The head of a snake robot needs a lower body that carries everything else in it. Twenty a year. Datum: neck joint axis = z, forward = x, origin on that axis at the head's mid-height; mm.

- Neck link: lies on the floor's inner face at z = -25.5, M3 at x = 42 and 52.
- Roof: a flat 1 mm plate, underside z = 25.5, on four M3 posts at (36, ±15.5) and (54, ±27.5). It has edge notches 10.6 long at x = 54, y = ±34, to brace the sides.
- Lid: tucks 1 mm under the roof from x = 61, then slopes down 12° from x = 72.7, its underside reaching z = 17 at the nose; two M3 screws at y = ±10.5, 6 behind the nose.
- Circuit board: 30 × 40, M3 at (70, ±16) and (92, 0), underside z = -20.5.
- Nose face at x = 108: sensor at z = -3 with M2 screws 13 apart and a lead between; two 5 mm lamps at z = 9, y = ±5.
- The neck sweeps a 31.4 radius.
- Payload: 50 g at the nose.

One folded piece of 1 mm 5052 gives floor, sides and nose without joints between them. It has six bends: two side walls, two rear flanks at 45°, the nose, and a flange on top of the nose. The flanks and flange are bent first, while the blank still lies open.

The floor's rear edge is at x = 32 in the middle and runs back to 28.5 further out, which clears the neck's sweep by at least 0.6 mm. The side walls stop 0.3 mm below the roof, and a 10 mm tab on each stands up into the roof's notch. Their front ends are cut lower to let the lid tuck in. Forward of x = 68 the sides are open.

The nose flange follows the lid's 12° slope and holds two press-in nuts, so the lid screws down flat. Press-in standoffs carry the board. The floor under them is thin and may yield from about 42 N, so plugs are pushed in with the floor resting on a bench.

The model, in build123d:

```python
"""Head base."""

from math import radians, sqrt, tan
from build123d import *

PITCH = 68  # from axis to axis
SHEET = 1.5  # the neck's frame
COVER_SHEET = 1  # head and tail
SEAM = 0.3  # between sheet edges that meet
CORNER = 1.5  # on free corners
M2_HOLE = 2.2
M3_HOLE = 3.2
CLINCH_HOLE = 4.2  # for self-clinching nuts and standoffs
HALF = 27  # centre line to the outside of the neck's frame
INSIDE = HALF - SHEET
FRAME_REAR = -36
LINK_NOTCH = (4, 12.4)  # the second is the length of the straight middle of the floor's rear edge
WALL_HOLES = (-26, -16)
LINK_HOLES = tuple(PITCH + x for x in WALL_HOLES)
HEAD_REAR = PITCH + FRAME_REAR
HEAD_OUTSIDE = INSIDE + COVER_SHEET  # centre line to the outside of roof and floor
HEAD_HALF, HEAD_SHOULDER, HEAD_CREASE = 34, 46, 68
HEAD_CHEEK, CHEEK_ANGLE = 17.5, 45  # the chamfered rear flanks
HEAD_TIP = (HEAD_SHOULDER - HEAD_CHEEK, HEAD_HALF - HEAD_CHEEK)
NOSE, NOSE_HALF, SNOUT_ANGLE = 108, 18, 12
NOSE_FLANGE = 9
WALL_TAB, WALL_TAB_AT = 10, 54  # props each side wall in a notch of the roof
LID_REAR, LID_PLAY = 61, 0.2  # the lid tucks in between the roof and the side walls
NOSE_SCREW_BACK, NOSE_SCREW_Y = 6, 10.5
HEAD_POSTS = [(x, s * y) for x, y in ((36, 15.5), (54, 27.5)) for s in (-1, 1)]
LAMP_D, LAMP_Y, LAMP_Z = 5, 5, 9
SENSOR_Z = -3
SENSOR_SCREWS = 13
SENSOR_LEAD = 4
CONTROLLER_AT = 81
CONTROLLER_HOLES = [(-11, -16), (-11, 16), (11, 0)]


def both_sides(points):
    """A whole outline, anticlockwise, from its half at +y listed from front to rear."""
    return points + [(x, -y) for x, y in reversed(points)]


def bend_axis(plane, a, b, angle, t):
    """The plane at the middle of a sheet's edge a-b (the sheet lies to its left), and the axis that a bend there turns about."""
    a, b = plane.from_local_coords(a), plane.from_local_coords(b)
    edge = Plane((a + b) / 2, x_dir=a - b, z_dir=plane.z_dir)
    return edge, Axis(edge.origin + edge.z_dir * (2 * t if angle > 0 else -t), edge.x_dir * (1 if angle > 0 else -1))


def flange_plane(plane, a, b, angle, t):
    """Where the flange beyond that bend is sketched: x along the bend, y away from it."""
    edge, axis = bend_axis(plane, a, b, angle, t)
    turned = lambda way: way.rotate(Axis((0, 0, 0), axis.direction), abs(angle))
    return Plane(axis.position + turned(edge.origin - axis.position), x_dir=edge.x_dir, z_dir=turned(edge.z_dir))


def bend(plane, a, b, angle, t):
    """Adds a bend to the piece in hand, up if the angle is positive, and gives the plane of its flange."""
    section = Face(Wire.make_polygon([plane.from_local_coords((*p, z)) for p, z in ((a, 0), (b, 0), (b, t), (a, t))]))
    revolve(section, bend_axis(plane, a, b, angle, t)[1], abs(angle))
    return flange_plane(plane, a, b, angle, t)


def setback(angle, t):
    """From a bend's outside corner to where the flat ends."""
    return 2 * t * tan(radians(angle) / 2)


HEAD_FLOOR = Plane.XY.offset(-HEAD_OUTSIDE)
NOSE_ROOT = [(NOSE - 2 * COVER_SHEET, s * NOSE_HALF) for s in (-1, 1)]
NOSE_TOP = INSIDE - (NOSE - HEAD_CREASE) * tan(radians(SNOUT_ANGLE))

t, root = COVER_SHEET, HEAD_HALF - 2 * COVER_SHEET
wall_foot = -HEAD_OUTSIDE + 2 * t
wall_height = INSIDE - SEAM - wall_foot
wall_rear = HEAD_SHOULDER + setback(CHEEK_ANGLE, t)
wall_length = HEAD_CREASE - wall_rear
cheek = HEAD_CHEEK * sqrt(2) - setback(CHEEK_ANGLE, t) - t
nose_bend = 90 - SNOUT_ANGLE
nose_height = NOSE_TOP - setback(nose_bend, t) - wall_foot
with BuildPart() as base:
    with BuildSketch(HEAD_FLOOR):
        Polygon(*both_sides([NOSE_ROOT[1], (HEAD_CREASE + 2 * t, root), (HEAD_SHOULDER - 2 * t, root), HEAD_TIP, (HEAD_REAR, LINK_NOTCH[1] / 2)]), align=None)
        with Locations(*HEAD_POSTS, *[(x, 0) for x in LINK_HOLES]):
            Circle(M3_HOLE / 2, mode=Mode.SUBTRACT)
        with Locations(*[(CONTROLLER_AT + x, y) for x, y in CONTROLLER_HOLES]):
            Circle(CLINCH_HOLE / 2, mode=Mode.SUBTRACT)
    extrude(amount=t)
    for s in (-1, 1):  # side walls, each with its chamfered rear flank
        wall = bend(HEAD_FLOOR, *[(HEAD_CREASE, s * root), (wall_rear, s * root)][::s], 90, t)
        with BuildSketch(wall):
            Rectangle(wall_length, wall_height, align=(Align.CENTER, Align.MIN))
            with Locations((s * (WALL_TAB_AT - wall_rear - wall_length / 2), wall_height)):
                Rectangle(WALL_TAB, t + SEAM, align=(Align.CENTER, Align.MIN))
            with Locations((s * wall_length / 2, INSIDE - wall_foot)):  # the lid's rear edge lies here
                Rectangle(2 * (HEAD_CREASE - LID_REAR + SEAM), 2 * (t + LID_PLAY), mode=Mode.SUBTRACT)
        extrude(amount=t)
        rear_edge = [(-s * wall_length / 2, wall_height), (-s * wall_length / 2, 0)][::s]
        with BuildSketch(bend(wall, *rear_edge, CHEEK_ANGLE, t)) as flank:
            Rectangle(wall_height, cheek, align=(Align.CENTER, Align.MIN))
            fillet(flank.vertices().group_by(Axis.Y)[-1], CORNER)
        extrude(amount=t)
    nose = bend(HEAD_FLOOR, *NOSE_ROOT, 90, t)
    with BuildSketch(nose):
        Rectangle(2 * NOSE_HALF, nose_height, align=(Align.CENTER, Align.MIN))
        with Locations(*[(s * LAMP_Y, LAMP_Z - wall_foot) for s in (-1, 1)]):
            Circle(LAMP_D / 2 + 0.05, mode=Mode.SUBTRACT)
        with Locations((0, SENSOR_Z - wall_foot)):
            Circle(SENSOR_LEAD / 2, mode=Mode.SUBTRACT)
            with GridLocations(SENSOR_SCREWS, 0, 2, 1):
                Circle(M2_HOLE / 2, mode=Mode.SUBTRACT)
    extrude(amount=t)
    with BuildSketch(bend(nose, (NOSE_HALF, nose_height), (-NOSE_HALF, nose_height), nose_bend, t)) as flange:  # carries the snout
        Rectangle(2 * NOSE_HALF, NOSE_FLANGE, align=(Align.CENTER, Align.MIN))
        fillet(flange.vertices().group_by(Axis.Y)[-1], CORNER)
        with Locations(*[(s * NOSE_SCREW_Y, NOSE_SCREW_BACK - setback(nose_bend, t)) for s in (-1, 1)]):
            Circle(CLINCH_HOLE / 2, mode=Mode.SUBTRACT)
    extrude(amount=t)

result = base.part
```
